- Job: hold a radio antenna upright on the back of a foam-bodied drone.
- Datum: the face on which the antenna's nut bears, z = 0, on the antenna's axis.
- Antenna: 118 mm long, 8 g, on an SMA bulkhead socket with a 6.35 mm thread.
- The socket's 8 mm hexagon bears from below, and a nut 1.8 mm thick from above. The thread is 9.5 mm long and must leave about 6 mm for the antenna.
- Body: a round well in soft foam, 14.1 mm across, open at the top, with its bottom at z −17. The foam's surface slopes: toward the drone's middle the well's wall rises above z 0, but behind and outboard it ends at about z −3 to −4. The seat is bonded to the well's wall.
- A 1.2 mm coaxial lead leaves downward and then sideways through a groove 6 mm wide at the bottom of the well.
- Load: 0.24 N sideways at 3 g, plus knocks in handling.
- Outdoors, with some rain.
- 4,000 a year.

Soft foam can't take a tightened nut, so the seat takes the clamping force itself and passes only the antenna's load to the foam, through a wide bond. I make it a cup, open downward: a 1.5 mm top for the nut, which leaves the antenna 6.2 mm of thread, and a skirt 9 mm deep that is glued to the well. The skirt's outside measures π × 14 × 9, about 400 mm². Where the foam slopes away its upper edge stands free, which leaves a little over 300 mm² of bond. That still resists the antenna's leverage far better than a flat washer would.

It is injection moulded in PA6-GF30, which stays stiff under the nut. The cup parts at its rim and needs no slide. Inside and outside both taper by 0.6°, so the wall stays 1.3 mm thick.

The rim is 11.4 mm wide inside, which clears the socket's hexagon at 9.2 mm over its corners. A plain round cup would let the hexagon turn with the nut or the antenna: the 1 mm round its corners is too little for an ordinary 8 mm socket spanner, and once the seat is glued in no tool reaches it. So four ribs under the top, 2 mm deep, stand in pairs against two opposite flats of the hexagon. Their faces are 8.2 mm apart and stop it after about 3°. Each rib is 1.2 mm thick and tapers like the cup; one solid rib along each flat would make the nylon 2.8 mm thick there, over twice the wall, and it would sink. A plain 6.5 mm hole takes the thread. Below the skirt 8 mm of the well stays free, where the lead turns into its groove.

The part in build123d (millimetres):

```python
"""Antenna seat."""

import math
from build123d import *

def slope(degrees):
    return math.tan(math.radians(degrees))


def pin(start, end, d, draft=0.0):
    """A round boss or hole, d across at its start, that narrows toward its end by the draft."""
    way = Vector(end) - Vector(start)
    place = Plane(start, z_dir=way)
    if draft:
        return Solid.make_cone(d / 2, d / 2 - way.length * slope(draft), way.length, place)
    return Solid.make_cylinder(d / 2, way.length, place)


rib = Solid.extrude_taper(Rectangle(1.2, 1.8).face(), (0, 0, 2.5), 0.6).mirror(Plane.XY)  # hangs from the top and narrows downward for draft

with BuildPart() as seat:
    add(pin((0, 0, -9), (0, 0, 0), 14, 0.6))
    add(pin((0, 0, -9), (0, 0, -1.5), 11.4, 0.6), mode=Mode.SUBTRACT)
    Cylinder(3.25, 10, mode=Mode.SUBTRACT)
    add([Pos(x, y, -1) * rib for y in (-5, 5) for x in (-1.8, 1.8)])  # faces 8.2 apart keep the socket's 8 mm hexagon from turning

result = seat.part
```
